A vacuum gripper picks pouches in four rows. This piece hangs below the robot's rotary air joint and holds the four cup rails. The origin is the joint's axis.

- Air joint above: Ø31.46 spigot, 4 mm long; four M6 on Ø50 at 45°; a slot for a 6 mm dowel at x −25, y 0.
- Rails below, along x: 20 mm wide, at y ±90 and ±190, each with M5 threads at x ±35. On top of each rail stand five cup valves, 14 mm across flats, at x 0, ±70 and ±140; they rise past this piece and need free room.
- A pouch sensor stands at x 35, y 140 and looks down between two rails. Its M8 × 1 barrel screws into this piece, with one lock nut on top.
- Load: 100 N downward, shared by the rails. The outer rails may sag 0.5 mm at most.
- Every gram comes off the robot's payload.
- Washed-down surroundings are not expected, but dust and splashes are.
- 4,000 a year.

Sag and weight pull against each other here. The rails need support only at x ±35, so I cut the plate to an H: a 90 mm square middle and four bars, each 20 mm wide, out to a length of 400. That weighs 0.42 kg, where a full plate would weigh about 0.75.

Each bar carries 12.5 N at each of its two rails. In 8 mm aluminium the outer rail sags 0.24 mm, and the root sees 2,375 / 213 = 11 MPa. With 6 mm the sag would be 0.58 mm, over the limit. The inner corners have a 12 mm radius where the bars leave the middle.

A flat outline suits laser cutting from 6061-T6 plate. The laser's edge is not true enough to centre on, so the Ø31.5 bore is bored afterwards and the dowel hole reamed to Ø5.98, a press fit. The sensor's hole is drilled to 7 mm and tapped M8 × 1; the model shows it at the thread's full 8 mm. The edges are broken by 0.3 mm, which the model leaves out, and the piece is anodised. The bars are wide enough to leave 6 mm each side of the sensor's hole.

The model, in build123d:

```python
"""Carrier."""

import math
from build123d import *

PRESS = 0.02
CLEARANCE = {3: 3.4, 4: 4.5, 5: 5.5, 6: 6.6}
TOOL_RECESS = 15.75
TOOL_CIRCLE = 25
TOOL_PIN = 6
CUPS, CUP_PITCH, RAIL_ROWS = 5, 70, (-190, -90, 90, 190)
CARRIER, CARRIER_WIDTH, CARRIER_BAR = 8, 90, 20
RAIL = (CUPS * CUP_PITCH - 20, 20, 25)
RAIL_SCREW = (5, 20)
RAIL_SCREW_X = CUP_PITCH / 2
POUCH_SENSOR, POUCH_SENSOR_AT = (8, 1, 20), (RAIL_SCREW_X, 140)  # thread, pitch, half length


def polar(radius, angle, z=0):
    return (radius * math.cos(math.radians(angle)), radius * math.sin(math.radians(angle)), z)


def circle_of(radius, count, z=0, start=0):
    return [polar(radius, start + 360 * k / count, z) for k in range(count)]


CARRIER_LENGTH = RAIL_ROWS[-1] - RAIL_ROWS[0] + RAIL[1]
RAIL_SCREWS = [(side * RAIL_SCREW_X, y) for y in RAIL_ROWS for side in (-1, 1)]

with BuildPart() as carrier:
    with BuildSketch():
        RectangleRounded(CARRIER_WIDTH, CARRIER_LENGTH, 6)
        with Locations((0, CARRIER_LENGTH / 2), (0, -CARRIER_LENGTH / 2)):
            RectangleRounded(CARRIER_WIDTH - 2 * CARRIER_BAR, CARRIER_LENGTH - CARRIER_WIDTH, 12, mode=Mode.SUBTRACT)
        Circle(TOOL_RECESS, mode=Mode.SUBTRACT)
        with Locations((-TOOL_CIRCLE, 0)):
            Circle((TOOL_PIN - PRESS) / 2, mode=Mode.SUBTRACT)
        with Locations(*circle_of(TOOL_CIRCLE, 4, 0, 45)):
            Circle(CLEARANCE[6] / 2, mode=Mode.SUBTRACT)
        with Locations(*RAIL_SCREWS):
            Circle(CLEARANCE[RAIL_SCREW[0]] / 2, mode=Mode.SUBTRACT)
        with Locations(POUCH_SENSOR_AT):
            Circle(POUCH_SENSOR[0] / 2, mode=Mode.SUBTRACT)
    extrude(amount=CARRIER)

result = carrier.part
```
